- Two motor cables, 10 and 7 mm thick, cross above a gantry's bridge from a cable chain behind it to the carriage in front. They must not sag onto the bridge, past which the carriage runs at 1 m/s.
- Datum: the side edge and underside of the steel arm that runs over the bridge with the carriage. The arm is 8 mm thick; distances along it count from the carriage plate.
- The cables run beside the arm, 40 and 52 mm out from its edge, with their centres 27 mm below its underside.
- The bridge's top is 42 mm below the arm's underside, from 57 to 207 mm along.
- The cables stay level at both ends. Within 62 mm of the carriage plate they turn back under the arm, along the plate; from the chain they bend in beyond 332 mm.
- Load: the cables' weight. They must be laid in from above.
- 40 a year.

The cables need a floor beneath them and a wall on each side, and have to go in from above. An open channel does that. It is laser-cut from 2 mm DC01, folded twice and welded to the arm's edge.

Height is tight. The channel's bottom is 35 mm below the arm's underside, which leaves 7 mm over the bridge. Its floor is then 33 mm down, just under the thicker cable, whose lower side is at 32 mm.

It is 64 mm wide outside. The inner wall lies on the arm's edge and the outer one stands beyond the second cable at 52 mm. Both walls rise 4 mm above the arm's underside, to half its thickness, so that a fillet weld can run along the top of the inner one.

At 255 mm long it reaches from 65 to 320 mm along the arm. It covers the bridge's top but for the first 8 mm, and leaves both ends free for the cables to bend.

CAD program (CadQuery, mm):

```python
"""Cable duct. y = 0 is the arm's side edge and z = 0 its underside; x = 0 is the duct's middle, 192 mm from the carriage plate."""

import cadquery as cq

ARM_T = 8
DUCT_L = 255
DUCT_W = 64
DUCT_DROP = 35
DUCT_T = 2

channel = (
    cq.Workplane("XY", origin=(0, DUCT_T, DUCT_T - DUCT_DROP))
    .box(DUCT_L, DUCT_W - 2 * DUCT_T, DUCT_DROP + ARM_T / 2 - DUCT_T, centered=(True, False, False))
    .edges("|X and <Z")
    .fillet(DUCT_T)
)

duct = (
    cq.Workplane("XY", origin=(0, 0, -DUCT_DROP))
    .box(DUCT_L, DUCT_W, DUCT_DROP + ARM_T / 2, centered=(True, False, False))
    .edges("|X and <Z")
    .fillet(DUCT_T + DUCT_T)
    .cut(channel)
)

result = duct
```
